Four equal wheels carry the two rubber tracks of a pool robot, so 80,000 are needed a year, and any of them may be driven from inside. Counting outward from the chassis wall, the track runs from 3 to 43 mm, on an inner radius of 44.3 mm, with teeth 3 mm deep, 28 to a turn, that span only about 6.6 to 39.4 mm; a 12-tooth pinion of module 1.5, 22 mm across its tips and 27 mm off the axle, has its teeth at 13.3 to 21.3 mm, beyond a hub up to 21.8 mm across, on a shaft that ends at 23.6 mm, and pushes with up to 156 N. A fixed bushing, 21.9 mm across, offers its running face from 11 to 33.3 mm, beyond a 28 mm flange, and a stiffening rib on the wall fills the space up to 8 mm, out to 36 mm from the axle. The track pulls with 40 N, or 120 N in a jam, in chlorinated water, and a cap closes the outer side over the hub.

Track, gear and bearing all want the same few centimetres, so I nest them: track teeth outside, a ring gear inside the rim, and the hub in the middle. The ring has 48 teeth and gives 4:1 with the pinion.

The track's pull draws the ring into the pinion. I therefore cut the ring 0.3 mm deeper than the pinion's own shift asks. At its thinnest, the rim is still about 2.1 mm.

A 3 mm web with six ribs joins rim and hub outside the pinion, and six 13 mm holes let water through. The hub starts 11.2 mm from the wall, clear of the stiffening rib and the bushing's flange. Its bore runs with about 0.4 mm play and shares the bushing's taper. A flange 2.5 mm thick guides the track on the inner side.

Glass-filled PP is stiff enough for the teeth and indifferent to chlorine. It is injection moulded without slides: the core forms ring and bore, the cavity the track teeth.

The model, in CadQuery:

```python
"""Wheel. Its inner face is z = 0, 3 mm from the chassis wall, and z points outward."""

import math
import cadquery as cq

RIB_DRAFT = 0.6
BELT_IN = 44.3
ARC_LUGS = 7
WHEEL_TEETH = 4 * ARC_LUGS
WHEEL_W = 36.0
WHEEL_FLANGE, WHEEL_ROOT, WHEEL_RIM, WHEEL_WEB = 2.5, 41.0, 38.9, (21.5, 24.5)
RING_FROM, HUB_D, HUB_END = 10.8, 28.0, 30.0
BUSH_D = 22.0
WHEEL_RIBS = 6
GUSSET_HIGH = 8.0
HUB_FROM = GUSSET_HIGH + 0.2  # where the hub begins, from the wheel's inner face, and the bushing, from the chassis wall
MODULE, PRESSURE, BACKLASH = 1.5, 20.0, 0.3
RING_TEETH = 48
RING_SHIFT = 0.55  # more than the pinion's: the track draws the ring into mesh


def tan(degrees):
    return math.tan(math.radians(degrees))


def polar(radius, degrees):
    return radius * math.cos(math.radians(degrees)), radius * math.sin(math.radians(degrees))


def peg(d, z, way, long, draft=RIB_DRAFT):
    """A round boss, or the pin of a hole: d across at its root, narrowing along its way."""
    return cq.Solid.makeCone(d / 2, d / 2 - long * tan(draft), long, cq.Vector(0, 0, z), cq.Vector(0, 0, way))


def gear_outline(teeth, shift, thin, tip, root, z):
    """An involute gear with a tooth on +x. thin is taken off each tooth's thickness."""
    pitch = MODULE * teeth / 2
    base = pitch * math.cos(math.radians(PRESSURE))
    step = 360 / teeth
    middle = (root + tip) / 2

    def involute(r):
        return math.degrees(math.sqrt((r / base) ** 2 - 1) - math.acos(base / r))

    def half(r):
        thick = math.pi * MODULE / 2 + 2 * shift * MODULE * tan(PRESSURE) - thin
        return math.degrees(thick / (2 * pitch)) + involute(pitch) - involute(r)

    def at(r, side, k):
        return polar(r, k * step + side * half(r))

    outline = cq.Workplane("XY", origin=(0, 0, z)).moveTo(*at(root, -1, 0))
    for k in range(teeth):
        outline = (
            outline.threePointArc(at(middle, -1, k), at(tip, -1, k))
            .lineTo(*at(tip, 1, k))
            .threePointArc(at(middle, 1, k), at(root, 1, k))
        )
        if k < teeth - 1:
            outline = outline.lineTo(*at(root, -1, k + 1))
    return outline.close().val()


def wheel_outline(z):
    """The wheel's outer teeth at the height z, with their draft."""
    less, step, points = z * tan(0.55), 360 / WHEEL_TEETH, []
    for k in range(WHEEL_TEETH):
        c, s = polar(1, (k + 0.5) * step)
        for r, half in ((WHEEL_ROOT, -2.5), (BELT_IN - 0.05, -1.6), (BELT_IN - 0.05, 1.6), (WHEEL_ROOT, 2.5)):
            x, y = r - less, math.copysign(abs(half) - less, half)
            points.append(cq.Vector(x * c - y * s, x * s + y * c, z))
    return cq.Wire.makePolygon(points, close=True)


def ring_gaps(z):
    less, pitch = (z - RING_FROM) * tan(RIB_DRAFT), MODULE * RING_TEETH / 2
    return gear_outline(RING_TEETH, RING_SHIFT, 2.2 * less - BACKLASH / 2 - 0.15, pitch + MODULE * (1.25 + RING_SHIFT) - less, pitch - 0.65 - less, z)


def make_wheel():
    """Toothed for the track outside, with a ring gear inside."""
    teeth = cq.Solid.makeLoft([wheel_outline(WHEEL_FLANGE), wheel_outline(WHEEL_W)], True)
    gaps = cq.Solid.makeLoft([ring_gaps(RING_FROM), ring_gaps(WHEEL_WEB[0])], True)
    ribs = (
        cq.Workplane("XY", origin=(0, 0, WHEEL_WEB[1]))
        .polarArray((HUB_D / 2 - 1 + WHEEL_RIM) / 2, 0, 360, WHEEL_RIBS)
        .rect(WHEEL_RIM - HUB_D / 2 + 1, 2)
        .extrude(HUB_END - WHEEL_WEB[1], taper=RIB_DRAFT)
    )
    holes = (
        cq.Workplane("XY")
        .polarArray(26, 180 / WHEEL_RIBS, 360, WHEEL_RIBS)
        .circle(6.5)
        .extrude(WHEEL_W)
    )
    bore_edge = cq.selectors.BoxSelector(
        (-HUB_D / 2 + 2, -HUB_D / 2 + 2, HUB_FROM - 0.1),
        (HUB_D / 2 - 2, HUB_D / 2 - 2, HUB_FROM + 0.1),
        boundingbox=True,
    )
    return (
        cq.Workplane("XY")
        .circle(BELT_IN - 0.02)
        .extrude(WHEEL_FLANGE)
        .union(teeth)
        .cut(peg(2 * WHEEL_RIM, 0, 1, RING_FROM))
        .cut(gaps)
        .cut(peg(2 * WHEEL_RIM - 1.2, WHEEL_W, -1, WHEEL_W - WHEEL_WEB[1]))
        .union(peg(HUB_D + 0.4, WHEEL_WEB[0], -1, WHEEL_WEB[0] - HUB_FROM))
        .union(peg(HUB_D, WHEEL_WEB[1], 1, HUB_END - WHEEL_WEB[1]))
        .union(ribs)
        .cut(holes)
        .cut(peg(BUSH_D + 0.4, 0, 1, HUB_END, 0.55))
        .edges(bore_edge)
        .chamfer(0.6)
    )


result = make_wheel()
```
